- What it is for: leads cables and hoses up the side of a furnace frame, from floor to deck.
- Datum: the lower beam's top face.
- Beams: both 180 mm wide, one above the other; the upper one's underside is 2,494 mm up. The post is welded to both.
- Bundles of up to 63 mm are tied to its sides at many heights.
- One of the two posts also carries a bent tube arm, 34 mm across, welded to its side 2,350 mm up. A hanging cable loop pulls on the arm's end with up to 200 N, 570 mm out from the post.
- Hall air, occasional water from hoses.
- Make 6 a year, all the same.

Bundles lie steadier against a flat side than on a round tube, and ties pass easily round a slim post. So I take S235 box section, 40 x 40 x 3 mm, sawn square to 2,494 mm to fit between the beams.

The arm sets the load. 200 N at 590 mm from the post's middle is 118 N m; over the section's 4,660 mm³ that gives 25 MPa, even if one side of the joint takes it all. The arm's 34 mm tube is wider than the 28 mm flat of the 40 mm face, and reaches 3 mm onto each rounded corner. The gap there is under 1 mm, and the weld fills it.

There are no holes or brackets. Ties can go at any height, so the post needn't change when a hose is moved, and water can't enter through its sides.

The part in build123d (millimetres):

```python
"""Cable post."""

from math import cos, radians, sin
from build123d import *

DECK_BEAM = (180, 200, 8)
FLOOR_BEAM = (180, 100, 8)
DECK_Z = 2800
DECK_T = 6
BEAM_TOP = DECK_Z - DECK_T
BEAM_UNDER = BEAM_TOP - DECK_BEAM[1]
CABLE_POST = (40, 40, 3)
LOW = (Align.CENTER, Align.CENTER, Align.MIN)


def lifted(z):
    return Pos(0, 0, z)


def cross_holes(d, length, *places):
    """Holes along each place's own z, half the length each way."""
    with Locations(*places):
        Cylinder(d / 2, length, mode=Mode.SUBTRACT)


def rod(d, place, z0, z1, mode=Mode.ADD):
    with Locations(place * lifted(min(z0, z1))):
        Cylinder(d / 2, abs(z1 - z0), align=LOW, mode=mode)


def mitres(length, start, end):
    for z, angle, keep in ((0, start, Keep.TOP), (length, end, Keep.BOTTOM)):
        split(bisect_by=Plane((0, 0, z), z_dir=(-sin(radians(angle)), 0, cos(radians(angle)))), keep=keep)


section = CABLE_POST
length = BEAM_UNDER - FLOOR_BEAM[1]
start = 0
end = 0
hole = 0
holes = ()
access = 0

w, h, wall = section
with BuildPart() as piece:
    with BuildSketch(Plane.XY.offset(-w)):
        RectangleRounded(w, h, 2 * wall)
        RectangleRounded(w - 2 * wall, h - 2 * wall, wall, mode=Mode.SUBTRACT)
    extrude(amount=length + 2 * w)
    mitres(length, start, end)
    if holes:
        cross_holes(hole, 2 * max(w, h), *holes)
    for place in holes if access else ():
        rod(access, place, -max(w, h), 0, Mode.SUBTRACT)

result = piece.part
```
